- Job: grip a keyed shaft inside a tapered hub, and release it again. Datum: shaft axis and large-end face.
- Shaft: 27.875 to 28.05 mm; key 8 mm wide, its top 17 mm from the axis.
- Hub: taper 8 degrees included, 69.85 mm at the datum face, 31.8 mm long.
- Hub half holes, on a 66.68 mm circle, parallel to the axis: a smooth blind pocket at 0 degrees, 7/16 BSW half threads at ±95 degrees. Position error up to 0.5 mm.
- Two screws, 11.11 x 22.2 mm, with 118 degree points blunted to 2.5 mm, drive the bush into the hub. Each pushes with up to 15 kN and must end below the face.
- One of them, moved to 0 degrees, must jack the bush out against the hub pocket's floor.
- Dry joint, holding 150 Nm by grip; dusty workshop.
- 20,000 a year; bar stock, saw reach 50 mm.

The bore has to close by almost 0.2 mm, so the ring is slit through at 180 degrees, 3.5 mm wide. Opposite, a relief slot reaches 20 mm from the axis and leaves a 7.8 mm web as the hinge.

Grey iron bears the screw points well and cuts cleanly. Its weakness is tension: on shafts below h9 the bush may take a set.

Cone and bore are turned together from bar, the bore to measure 28.06 mm once coated. The holes at ±95 degrees are smooth, 12.5 mm across, which leaves 0.7 mm round the screw for the hub's errors. They are 20 mm deep to a 118 degree floor, so a centred screw bears face to face and ends 0.8 mm under the face. The hole at 0 degrees is tapped through for jacking.

The keyway sits 45 degrees from the hinge, clear of the bending web, with its floor at 17.4 mm. It is broached together with the relief slot, which lies 55 mm deep from the slit side, beyond the saw. The slit is sawn last, while everything else is already true.

The model, in FreeCAD:

```python
"""Bush. Axis along z, small end at z = 0, keyway toward +x."""

import FreeCAD as App
import Part
from FreeCAD import Vector
from math import cos, radians, sin, tan

BIG_D = 69.85
LENGTH = 31.8
TAPER = 4  # degrees a side
RIM_CHAMFER = 1  # at both ends
SHAFT_D = 28
BORE_D = SHAFT_D + 0.06  # within 0.01, so that the relaxed bush slides onto the largest shaft
BORE_CHAMFER = 0.5  # at both ends
KEY_W, KEY_DEPTH = 8, 3.3
KEY_DEPTH_PLUS = 0.2  # the tolerance in DIN 6885-1; the floor lies in the middle of it
KEY_R = SHAFT_D / 2 + KEY_DEPTH + KEY_DEPTH_PLUS / 2
HINGE_ANGLE = 45  # from the keyway
SLIT_ANGLE = HINGE_ANGLE - 180
SLIT_W = 3.5
RELIEF_R = 20
HOLE_CIRCLE = 66.68
POCKET_FROM_SLIT = 85
POCKET_ANGLES = (SLIT_ANGLE - POCKET_FROM_SLIT, SLIT_ANGLE + POCKET_FROM_SLIT)
POCKET_D, POCKET_MOUTH_D = 12.5, 13.5
POCKET_DEPTH = 20  # a seated screw ends 0.8 under the face
REMOVAL_MOUTH_D = 12
POINT_ANGLE = 118
SCREW_D = 11.11

ORIGIN = Vector(0, 0, 0)
Z_AXIS = Vector(0, 0, 1)


def cone_d(z):
    return BIG_D - 2 * (LENGTH - z) * tan(radians(TAPER))


def point_length(d):
    return d / 2 / tan(radians(POINT_ANGLE / 2))


def revolved(points):
    """Solid of revolution about z from (radius, z) points."""
    corners = [Vector(r, 0, z) for r, z in points]
    profile = Part.Face(Part.makePolygon(corners + corners[:1]))
    return profile.revolve(ORIGIN, Z_AXIS, 360)


def drilled(angle, d, mouth_d, depth):
    """Cutter on the hole circle, down from the big end, with a 90 degree countersink."""
    cutter = revolved([
        (0, LENGTH),
        (mouth_d / 2, LENGTH),
        (d / 2, LENGTH - (mouth_d - d) / 2),
        (d / 2, LENGTH - depth),
        (0, LENGTH - depth - point_length(d)),
    ])
    return cutter.translated(Vector(HOLE_CIRCLE / 2, 0, 0)).rotated(ORIGIN, Z_AXIS, angle)


def slot(length, width, angle=0):
    """Cutter from the axis outward, over the full length of the bush."""
    box = Part.makeBox(length, width, LENGTH, Vector(0, -width / 2, 0))
    return box.rotated(ORIGIN, Z_AXIS, angle)


# The rim chamfers are measured along the faces
rim_r = RIM_CHAMFER * sin(radians(TAPER))
rim_z = RIM_CHAMFER * cos(radians(TAPER))
wall = revolved([
    (BORE_D / 2 + BORE_CHAMFER, 0),
    (cone_d(0) / 2 - RIM_CHAMFER, 0),
    (cone_d(0) / 2 + rim_r, rim_z),
    (BIG_D / 2 - rim_r, LENGTH - rim_z),
    (BIG_D / 2 - RIM_CHAMFER, LENGTH),
    (BORE_D / 2 + BORE_CHAMFER, LENGTH),
    (BORE_D / 2, LENGTH - BORE_CHAMFER),
    (BORE_D / 2, BORE_CHAMFER),
])
bush = wall.rotated(ORIGIN, Z_AXIS, SLIT_ANGLE)  # the seam goes away with the slit

# Locking pockets
pockets = [drilled(angle, POCKET_D, POCKET_MOUTH_D, POCKET_DEPTH) for angle in POCKET_ANGLES]
bush = bush.cut(pockets)

# Removal hole, tapped 7/16 BSW right through
bush = bush.cut(drilled(HINGE_ANGLE, SCREW_D, REMOVAL_MOUTH_D, 2 * LENGTH))

# Keyway, relief slot and slit
bush = bush.cut([
    slot(KEY_R, KEY_W),
    slot(RELIEF_R, SLIT_W, HINGE_ANGLE),
    slot(BIG_D / 2, SLIT_W, SLIT_ANGLE),
])

result = bush
Part.show(result)
```
